Design the insulating base of a 32 V fuse block, 20,000 a year, which holds twelve live studs and fixes to a flat metal panel with M5 screws. From the panel (z = 0) and the block's centre, four M8 studs with 13 mm hexagon shanks stand at x −38.8 and −12.3, y ±25.4, and eight M5 studs with 9 mm hexagons at x 14 and 44, y ±9 and ±27; each has a 2 mm foot flange (16.5 or 11.5 mm across) from z 4.5, and a busbar lies at z 15.5. Nuts are torqued to 15 and 5 N·m. Cables leave over both long edges at the M8 studs and x 44, and over the right edge at the M5 studs. A cover, 109 × 80 mm inside, stands at z 14, with a 4 mm eye for a tether or seal at x −60, y −27.5, which the base must match; its two 12 mm tongues at x 11.5 have barbs reaching y ±38.9, just below z 11.5. It sees −40 to 125 °C and needs V-0.

Torque and insulation meet in one piece, so I mould V-0 glass-filled nylon round the studs. Bosses of 21 and 15.5 mm grip each hexagon over at least 7.5 mm and close over its flange. They end 2 mm above the panel, which puts 2.5 mm of nylon under each stud, apart from the hole left by the mould's support pin.

The deck is 111 × 82 mm and 2.5 mm thick, on a 2.3 mm skirt. The underside is cored, with 1.5 mm ribs tying the bosses together, so most of the base stays thin.

Cable troughs cut into the deck's edge. Round the outer M5 studs I raise 2.5 mm pads and turn a flat of each hexagon towards the trough, which leaves 2.5 mm of nylon there; a corner would leave 1.8 mm.

Corner lips locate the cover with 0.3 mm of play. Two slots with ledges below take its barbs, and both form without slides. Rimmed tabs at front and rear carry 5.5 mm screw holes, 98 mm apart.

CAD program (FreeCAD, mm):

```python
"""Base."""

import math
import FreeCAD as App
import Part
from FreeCAD import Vector

SEAT = 20.5  # all six fuses lie at the level of the busbar's top
MEGA_SPAN, MEGA_COLUMNS = 50.8, (-38.8, -12.3)
MIDI_SPAN, MIDI_X, MIDI_PITCH = 30, 29, 18
MIDI_ROWS = [(row - 1.5) * MIDI_PITCH for row in range(4)]
BUS_X, BUS_Y = MIDI_X - MIDI_SPAN / 2, MEGA_SPAN / 2
M8_OUTPUTS, M8_BUS = [(x, -BUS_Y) for x in MEGA_COLUMNS], [(x, BUS_Y) for x in MEGA_COLUMNS]
M5_OUTPUTS, M5_BUS = [(BUS_X + MIDI_SPAN, y) for y in MIDI_ROWS], [(BUS_X, y) for y in MIDI_ROWS]
M8_SPOTS, M5_SPOTS = M8_OUTPUTS + M8_BUS, M5_OUTPUTS + M5_BUS
LENGTH, WIDTH, DECK, CORNER, DRAFT = 111, 82, 14, 4, 1
LEAN = math.tan(math.radians(DRAFT))
WALL, SKIRT, RIB, RIB_DEPTH, ROOT_R = 2.5, 2.3, 1.5, 10.5, 0.6
WIDE = dict(width=21, depth=5, radius=18, reach=6.5)
NARROW = dict(width=13, depth=3.6, radius=8.5, reach=4.5)
TROUGH_WALL, TROUGH_OUT = 1.5, 6.8
TAB_X, TAB_W, TAB_REACH, TAB_HOLE = 11.5, 17, 8, 5.5  # the hole clears an M5 screw
TAB_FLOOR, TAB_RIM, TAB_ROOT, TAB_TIP, TAB_WEB = 2.5, 1.2, 9.2, 4.2, (3, 5)
TAB_RIBS = 23  # apart
FACET_W, SHUT_OFF = 20, 3
FLARE = DECK * math.tan(math.radians(SHUT_OFF))
SLOT_L, SLOT_W, SLOT_Y = 18, 3.5, 36.5
LEDGE_L, LEDGE_W = 14, 1.1  # under each slot's outer edge
EYE_D, EYE_HOLE, EYE_T, EYE_REACH, EYE_Y, EYE_BLEND = 8.5, 4, 2.5, 4.5, -27.5, 3
LIP_R, LIP_T, LIP_H, LIP_LEG = 2.7, 2, 2.5, 0.7
PAD_L, PAD_W, PAD_H = 14, 15.5, 2.5  # a full wall round each M5 output collar
BARRIER_H, BARRIER_R, MEGA_BARRIER, MEGA_BARRIER_Y, MIDI_BARRIER = 6, 0.5, 29, -2, 15
SPRUE_AT, SPRUE_D = ((MEGA_COLUMNS[1] + BUS_X) / 2, 0), 3
M8 = dict(collar=13, flange_d=16.5, boss_d=21, pin_d=5)
M5 = dict(collar=9, flange_d=11.5, boss_d=15.5, pin_d=3)
FOOT, FLANGE_T, FLANGE_EDGE = 4.5, 2, 0.4  # FOOT: from the panel to the live end of a stud
BUS_T = 5
BUS_SEAT = SEAT - BUS_T
IN_PAD = 30  # a collar's flat faces its trough


def place_at(x, y, angle):
    return App.Placement(Vector(x, y, 0), App.Rotation(Vector(0, 0, 1), angle))


def front_and_rear(x):
    """Places on the base's two long edges, with y pointing outward."""
    return [place_at(x, -WIDTH / 2, 180), place_at(x, WIDTH / 2, 0)]


TABS = front_and_rear(TAB_X)  # the rear tab is like the front one
TROUGHS = [*[(WIDE, place) for x in MEGA_COLUMNS for place in front_and_rear(x)],
           *[(NARROW, place) for place in front_and_rear(BUS_X + MIDI_SPAN)],
           *[(NARROW, place_at(LENGTH / 2, y, -90)) for y in MIDI_ROWS]]


def block(x, y, length, width, z, height):
    """A block centred on x, y that narrows by the draft from z on; a negative height goes down."""
    inset = abs(height) * LEAN
    low, high = (length / 2, width / 2), (length / 2 - inset, width / 2 - inset)
    if height < 0:
        low, high = high, low
    body = Part.makeWedge(-low[0], 0, -low[1], -high[1], -high[0],
                          low[0], abs(height), low[1], high[1], high[0])
    return body.rotated(Vector(0, 0, 0), Vector(1, 0, 0), 90).translated(Vector(x, y, min(z, z + height)))


def outline(z, start, *steps):
    """A closed wire at z. Each step holds the end of a line, or the middle and the end of an arc."""
    edges, at = [], Vector(start[0], start[1], z)
    for step in steps:
        points = [at] + [Vector(x, y, z) for x, y in step]
        curve = Part.LineSegment(*points) if len(points) == 2 else Part.Arc(*points)
        edges.append(curve.toShape())
        at = points[-1]
    return Part.Wire(edges)


def rounded(length, width, r, z):
    """A rounded rectangle."""
    a, b = length / 2, width / 2
    c, e, m = a - r, b - r, r * math.sqrt(0.5)
    return outline(z, (-c, -b), [(c, -b)], [(c + m, -e - m), (a, -e)],
                   [(a, e)], [(c + m, e + m), (c, b)],
                   [(-c, b)], [(-c - m, e + m), (-a, e)],
                   [(-a, -e)], [(-c - m, -e - m), (-c, -b)])


def tab_slot(r, z):
    """A slot along y."""
    c = TAB_REACH
    return outline(z, (r, -c), [(r, c)], [(0, c + r), (-r, c)], [(-r, -c)], [(0, -c - r), (r, -c)])


def edges_at(shape, z):
    return [e for e in shape.Edges if abs(e.CenterOfMass.z - z) < 0.01]


def trough(size, wall=0, past=0):
    """A cable trough's hollow, or with a wall its outside."""
    inner, outer = -size["reach"] - wall, TROUGH_OUT + past
    body = block(0, (inner + outer) / 2, size["width"] + 2 * wall, outer - inner, DECK, -DECK)
    return body.common(Part.makeCylinder(size["radius"] + wall, 2 * WIDTH,
                                         Vector(0, -WIDTH, DECK - size["depth"] + size["radius"]), Vector(0, 1, 0)))


def tab():
    """A rimmed mounting tab, on a facet of the skirt that is drafted upward."""
    root = -SKIRT / 2
    body = Part.makeLoft([tab_slot(TAB_W / 2, 0), tab_slot(TAB_W / 2 - DECK * LEAN, DECK)], True, True)
    r = TAB_W / 2 - TAB_RIM
    pocket = Part.makeLoft([tab_slot(r - (DECK - TAB_FLOOR) * LEAN, TAB_FLOOR), tab_slot(r, DECK)], True, True)
    body = body.cut(pocket.makeFillet(ROOT_R, edges_at(pocket, TAB_FLOOR)))

    slope, far = (TAB_ROOT - TAB_TIP) / (TAB_REACH + TAB_W / 2), TAB_REACH + TAB_W
    side = Part.makePolygon([Vector(-TAB_W, y, z) for y, z in (
        (root, -1), (far, -1), (far, TAB_ROOT - slope * far), (root, TAB_ROOT - slope * root), (root, -1))])
    body = body.common(Part.Face(side).extrude(Vector(2 * TAB_W, 0, 0)))

    sections = []  # webs at the root
    lean = TAB_WEB[0] / TAB_WEB[1]
    for z in (0, TAB_FLOOR):
        inset = z * LEAN
        near, end = inset, TAB_WEB[1] - inset
        half = FACET_W / 2 - inset * math.sqrt(1 + lean ** 2)
        sections.append(Part.makePolygon([Vector(x, y, z) for x, y in (
            (lean * near - half, near), (half - lean * near, near),
            (half - lean * end, end), (lean * end - half, end), (lean * near - half, near))]))
    web = Part.makeLoft(sections, True, True)

    facet = Part.makeWedge(-FACET_W / 2, 0, -DECK * LEAN, 0, -FACET_W / 2 - FLARE,
                           FACET_W / 2, DECK, -root, -root, FACET_W / 2 + FLARE)
    facet = facet.rotated(Vector(0, 0, 0), Vector(1, 0, 0), 90)
    body = body.fuse([web, facet]).removeSplitter()
    return body.cut(Part.makeCylinder(TAB_HOLE / 2, DECK + 2, Vector(0, TAB_REACH, -1)))


def latch_slots():
    """Slots for the cover's latches."""
    return [block(TAB_X, y, SLOT_L, SLOT_W, DECK, -WALL - ROOT_R) for y in (-SLOT_Y, SLOT_Y)]


def tether_eye(grown, z):
    """The outline of the eye, which blends into the left wall."""
    root = -LENGTH / 2 + ROOT_R
    tip, r = -LENGTH / 2 - EYE_REACH, EYE_D / 2 + grown
    blend_x, blend_y = root - EYE_BLEND, EYE_D / 2 + EYE_BLEND
    m = (EYE_BLEND - grown) * math.sqrt(0.5)
    left, right, half = root - grown, root + EYE_D + grown, EYE_D + grown
    return outline(z, (tip, EYE_Y - r),
                   [(tip - r, EYE_Y), (tip, EYE_Y + r)],
                   [(blend_x, EYE_Y + r)],
                   [(blend_x + m, EYE_Y + blend_y - m), (left, EYE_Y + blend_y)],
                   [(left, EYE_Y + half)],
                   [(right, EYE_Y + half)],
                   [(right, EYE_Y - half)],
                   [(left, EYE_Y - half)],
                   [(left, EYE_Y - blend_y)],
                   [(blend_x + m, EYE_Y - blend_y + m), (blend_x, EYE_Y - r)],
                   [(tip, EYE_Y - r)])


def lip_outline(inset, z):
    """The outline of the lip at the right rear corner."""
    cx, cy, r = LENGTH / 2 - CORNER, WIDTH / 2 - CORNER, LIP_R - inset
    m = r * math.sqrt(0.5)
    end_x, end_y = cx - LIP_LEG + inset, cy - LIP_LEG + inset
    in_x, in_y = cx + LIP_R - LIP_T + inset, cy + LIP_R - LIP_T + inset
    return outline(z, (end_x, cy + r), [(cx, cy + r)], [(cx + m, cy + m), (cx + r, cy)],
                   [(cx + r, end_y)], [(in_x, end_y)], [(in_x, in_y)], [(end_x, in_y)], [(end_x, cy + r)])


def blank_base():
    """The base before the studs' room is taken out."""
    inset = DECK * LEAN
    base = Part.makeLoft([rounded(LENGTH - 2 * inset, WIDTH - 2 * inset, CORNER - inset, 0),
                          rounded(LENGTH, WIDTH, CORNER, DECK)], True, True)
    # cored underside
    length, width, r = LENGTH - 2 * SKIRT, WIDTH - 2 * SKIRT, CORNER - SKIRT
    inset = (DECK - WALL) * LEAN
    core = Part.makeLoft([rounded(length, width, r, 0),
                          rounded(length - 2 * inset, width - 2 * inset, r - inset, DECK - WALL)], True, True)
    base = base.cut(core.makeFillet(ROOT_R, edges_at(core, DECK - WALL)))

    bosses, pins = [], []
    for size, spots in ((M8, M8_SPOTS), (M5, M5_SPOTS)):
        boss_r, pin_r, height = size["boss_d"] / 2, size["pin_d"] / 2, DECK - FOOT + WALL
        for x, y in spots:
            # bosses keep the live studs off the panel
            bosses.append(Part.makeCone(boss_r - height * LEAN, boss_r, height, Vector(x, y, DECK - height)))
            # left by the pins that hold the studs up in the mould
            pins.append(Part.makeCone(pin_r, pin_r - FOOT * LEAN, FOOT, Vector(x, y, 0)))
    base = base.fuse(bosses).removeSplitter()

    ribs = []
    for x in (*MEGA_COLUMNS, BUS_X, BUS_X + MIDI_SPAN):  # ribs through the bosses
        ribs.append(block(x, 0, RIB, 2 * MIDI_ROWS[-1] if x == BUS_X else WIDTH - SKIRT, DECK, -RIB_DEPTH))
    for y in MIDI_ROWS:
        ribs.append(block(0, y, LENGTH - SKIRT, RIB, DECK, -RIB_DEPTH))
    inner, outer = MIDI_ROWS[-1], (WIDTH - SKIRT) / 2
    for x in (TAB_X - TAB_RIBS / 2, TAB_X + TAB_RIBS / 2):  # carry each tab past its slot
        for side in (-1, 1):
            ribs.append(block(x, side * (inner + outer) / 2, RIB, outer - inner, DECK, -RIB_DEPTH))
    base = base.fuse(ribs).removeSplitter()
    base = base.cut(pins)

    base = base.fuse([trough(size, TROUGH_WALL).transformed(place.toMatrix()) for size, place in TROUGHS])
    base = base.removeSplitter()
    base = base.cut([trough(size, past=1).transformed(place.toMatrix()) for size, place in TROUGHS])
    base = base.fuse([tab().transformed(place.toMatrix()) for place in TABS]).removeSplitter()
    base = base.cut(latch_slots())
    ledge_y = SLOT_Y + SLOT_W / 2
    base = base.cut([block(TAB_X, y, LEDGE_L, 2 * (LEDGE_W + (DECK - WALL) * LEAN), 0, DECK - WALL)
                     for y in (-ledge_y, ledge_y)])  # ledges for the barbs
    eye = Part.makeLoft([tether_eye(0, DECK - EYE_T), tether_eye(EYE_T * LEAN, DECK)], True, True)
    base = base.fuse(eye).removeSplitter()
    base = base.cut(Part.makeCylinder(EYE_HOLE / 2, DECK + 2, Vector(-LENGTH / 2 - EYE_REACH, EYE_Y, -1)))

    # pads, flush with the troughs' ends
    pads = [block(LENGTH / 2 - NARROW["reach"] - PAD_L / 2, y, PAD_L, PAD_W, DECK, PAD_H) for y in MIDI_ROWS]
    base = base.fuse(pads).removeSplitter()
    # barriers between the fuses
    barriers = [block(x, MEGA_BARRIER_Y, RIB, MEGA_BARRIER, DECK, BARRIER_H)
                for x in (sum(MEGA_COLUMNS) / 2, SPRUE_AT[0])]
    barriers += [block(MIDI_X, y, MIDI_BARRIER, RIB, DECK, BARRIER_H) for y in (-MIDI_PITCH, 0, MIDI_PITCH)]
    barriers = [b.makeFillet(BARRIER_R, edges_at(b, DECK + BARRIER_H)) for b in barriers]
    base = base.fuse(barriers).removeSplitter()
    sprue = Part.makeCone(SPRUE_D / 2 + BARRIER_H * math.tan(math.radians(SHUT_OFF)), SPRUE_D / 2, BARRIER_H,
                          Vector(SPRUE_AT[0], SPRUE_AT[1], DECK))
    base = base.fuse(sprue).removeSplitter()
    # corner lips locate the cover
    lip = Part.makeLoft([lip_outline(0, DECK), lip_outline(LIP_H * LEAN, DECK + LIP_H)], True, True)
    lips = [lip, lip.mirror(Vector(0, 0, 0), Vector(1, 0, 0))]
    lips += [piece.mirror(Vector(0, 0, 0), Vector(0, 1, 0)) for piece in lips]
    return base.fuse(lips).removeSplitter()


def stud(size, seat, turn=0):
    """The collar and flange of a stud, up to its seat."""
    r = size["collar"] / 2 / math.cos(math.radians(30))
    angles = [math.radians(turn + 60 * i) for i in range(6)]
    corners = [Vector(r * math.cos(a), r * math.sin(a), FOOT) for a in angles]
    # the hexagon runs down through the boss and takes the nut's torque
    collar = Part.Face(Part.makePolygon(corners + corners[:1])).extrude(Vector(0, 0, seat - FOOT))
    # a flange against pulling out
    flange = Part.makeCylinder(size["flange_d"] / 2, FLANGE_T, Vector(0, 0, FOOT))
    flange = flange.makeChamfer(FLANGE_EDGE, edges_at(flange, FOOT))
    return collar.fuse(flange).removeSplitter()


def studs_in_place():
    kinds = ((stud(M8, SEAT), M8_OUTPUTS), (stud(M8, BUS_SEAT), M8_BUS),
             (stud(M5, SEAT, IN_PAD), M5_OUTPUTS), (stud(M5, BUS_SEAT), M5_BUS))
    return [piece.translated(Vector(x, y, 0)) for piece, spots in kinds for x, y in spots]


result = blank_base().cut(studs_in_place()).removeSplitter()
Part.show(result)
```
